Wires run through the middle of a robot joint and must not touch its motor shaft, which spins at 3,030 rpm; the same piece must carry the joint's slow output rotation to a magnetic encoder ring at the far end. Taking as zero the face of the output flange's central boss, which lies 1.5 mm inside the flange's rim, the flange offers a Ø18.6 mm bore from 0 to 7 mm, the shaft's Ø20.5 bore runs from 7.8 to 101.5 mm, a 17 × 23 × 4 mm ball bearing sits at 102 to 106 mm, and the encoder ring, also 17 mm in the bore, at 106 to 108 mm. Plugs up to 13 mm across have to pass through, the load is only bearing drag, and the yearly need is 12,000.

A thin tube fixed to the output does both jobs: it shields the wires and turns the encoder ring. With so little load, 6061-T6 is enough. It is turned from drawn tube, supported by the tailstock because it is 109.5 mm long and slender.

The bore is 15 mm, which lets a 13 mm plug through. The outside is Ø18.4, so the wall is 1.7 mm and about 1 mm of air is left to the spinning shaft.

At the flange end the seat is 0.06 mm over the bore's size for a press fit. A 1.5 mm collar stops the tube and so sets the encoder ring's height. The rest of the tube is thinner than the flange's bore and slides through before the seat bites.

The far end steps down to Ø17 for bearing and ring. The shoulder at 102 mm locates the bearing.

CAD program (FreeCAD, mm):

```python
"""Large cable tube. The face of the flange's boss, the brief's zero, is at z = -68 here; +z runs toward the encoder ring."""

import FreeCAD as App
import Part
from FreeCAD import Vector

BEARING_PRESS = 0.005
# Size 25 gear, motor, brake and encoders
tube_end = -68
ring = (-57, -47)
nose_seal = (24, 32, 4)
tube_r = 9.3
tube_bore = 15
tube_bearing = (17, 23, 4)
post_top = 37
tube_press = 0.03
AIR_GAP = 0.5
OUTPUT_RING = 2
CARRIER_LAND = 3.5
track = post_top + CARRIER_LAND - AIR_GAP
tube_shoulder = track - OUTPUT_RING - tube_bearing[2]


def cable_tube_profile():
    """Pressed into the output flange up to its collar. The far end runs in a bearing, on whose inner ring the output encoder's ring sits."""
    r, bore, floor, top = tube_r, tube_bore / 2, tube_end, track
    seat, neck_r = ring[0] - nose_seal[2], tube_bearing[0] / 2 + BEARING_PRESS
    return [(r + 1, floor - 1.5), (r + 1, floor), (r + tube_press, floor), (r + tube_press, seat), (r - 0.1, seat + 0.5), (r - 0.1, tube_shoulder),
            (neck_r, tube_shoulder), (neck_r, top - 0.4), (neck_r - 0.2, top),
            (bore + 0.3, top), (bore, top - 0.5), (bore, floor - 0.5), (bore + 1, floor - 1.5)]


points = [Vector(x, 0, z) for x, z in cable_tube_profile()]
profile = Part.Face(Part.makePolygon(points + points[:1]))

result = profile.revolve(Vector(0, 0, 0), Vector(0, 0, 1), 360)
Part.show(result)
```
